A robot's cables rise along its vertical swing axis, through a hollow reducer. A fixed tube must keep the turning parts off them and the oil away from them. Heights are from the underside of the base's deck, upward.

- Deck: 25 mm thick, 72 mm bore. Below it, screw heads leave a radius of 62 mm free.
- Fixed reducer bore: 71 mm, from 25 to 64. Oil must not pass between it and the tube.
- Spinning gear: 71 mm bore, from 65 to 138, up to 1,100 rpm. No contact.
- Lip seal for a 68 mm shaft, from 142 to 152. It turns ±180° at 175°/s, with oil below it.
- Housing bore: 72 mm, from 152 to 165. A push-on cap needs at least 8 mm of tube above that.
- Cable bundle: 30 mm thick, twists half a turn each way, and enters from below at a slant.
- The tube goes in from below, through the seal.
- 300 a year.

The seal sets the material: its lip needs a hard, ground track, so I turn the tube from C45, induction-harden the land at the seal, and grind it together with the pilot.

The bore is 60 mm, twice the bundle, which leaves it free to twist. Outside there are two diameters. A 70.96 mm pilot runs up to 44 mm, so it centres in the fixed reducer bore. A groove at 34 mm holds a 2 mm O-ring there and stops the oil. Above the pilot the tube drops to 68 mm, which suits the seal and clears the spinning gear by 1.5 mm all round. The wall is then 4 mm.

The top is at 176 mm, 11 mm above the housing, for the cap. Its outer edge slopes in 0.8 mm over the last 2 mm. That is 1.2 mm too little for the seal's lip: a 68 mm shaft should slope in 2 mm a side, and when the top meets the seal, the pilot is still in the deck's 72 mm bore, with 0.5 mm of play a side. The bare edge can catch the lip and cut it, so the tube goes in with a smooth fitting sleeve over its top, 69 mm outside and tapering to 64 mm at the tip, which is then drawn off upward. The tube itself keeps the short slope, which leaves the cap 9 mm of full diameter above the housing. A 100 × 6 mm flange under the deck takes three M5 screws on an 86 mm circle. The lower mouth is rounded to 5 mm where the cables bend in.

The part in OpenSCAD (millimetres):

```openscad
// Guard tube.

$fn = 192;
eps = 0.01;

LEAD = 0.5;
SLIP = 0.02;
CLEARANCE = 5.5;  // M5
SWING_GEAR_BORE = 71;
SWING_SEAL_BORE = 68;
GUARD_PILOT = SWING_GEAR_BORE / 2 - SLIP;
GUARD_GROOVE = [34, 2.65];  // the groove: from, width; its O-ring closes the swing reducer's bore
GUARD_R = SWING_SEAL_BORE / 2 - SLIP;
GUARD_TOP = 176;
GUARD_BORE_R = 30;
FLANGE_R = 50;
FLANGE = 6;
ROUNDING = 5;
SCREW_RING = 86;
SCREW_COUNT = 3;

// its top enters the swing seal under a fitting sleeve, 69 outside and 64 at the tip
GUARD_TUBE = [
    for (k = [0:24])
        let (a = 180 + 90 * k / 24)
        [GUARD_BORE_R + ROUNDING + ROUNDING * cos(a), -FLANGE + ROUNDING + ROUNDING * sin(a)],
    [FLANGE_R - LEAD, -FLANGE],
    [FLANGE_R, -FLANGE + LEAD],
    [FLANGE_R, 0],
    [GUARD_PILOT, 0],
    [GUARD_PILOT, GUARD_GROOVE[0]],
    [34, GUARD_GROOVE[0]],
    [34, GUARD_GROOVE[0] + GUARD_GROOVE[1]],
    [GUARD_PILOT, GUARD_GROOVE[0] + GUARD_GROOVE[1]],
    [GUARD_PILOT, 44],
    [GUARD_R, 47],
    [GUARD_R, GUARD_TOP - 2],
    [GUARD_R - 0.8, GUARD_TOP],
    [GUARD_BORE_R + LEAD, GUARD_TOP],
    [GUARD_BORE_R, GUARD_TOP - LEAD]
];

module ring(diameter, count) {
    for (k = [0:count - 1])
        rotate([0, 0, 360 * k / count])
            translate([diameter / 2, 0, 0])
                children();
}

module guard_holes() {
    ring(SCREW_RING, SCREW_COUNT)
        translate([0, 0, -FLANGE - eps])
            cylinder(d = CLEARANCE, h = FLANGE + 2 * eps);
}

module guard_tube() {
    difference() {
        rotate_extrude()
            polygon(GUARD_TUBE);
        guard_holes();
    }
}

guard_tube();
```
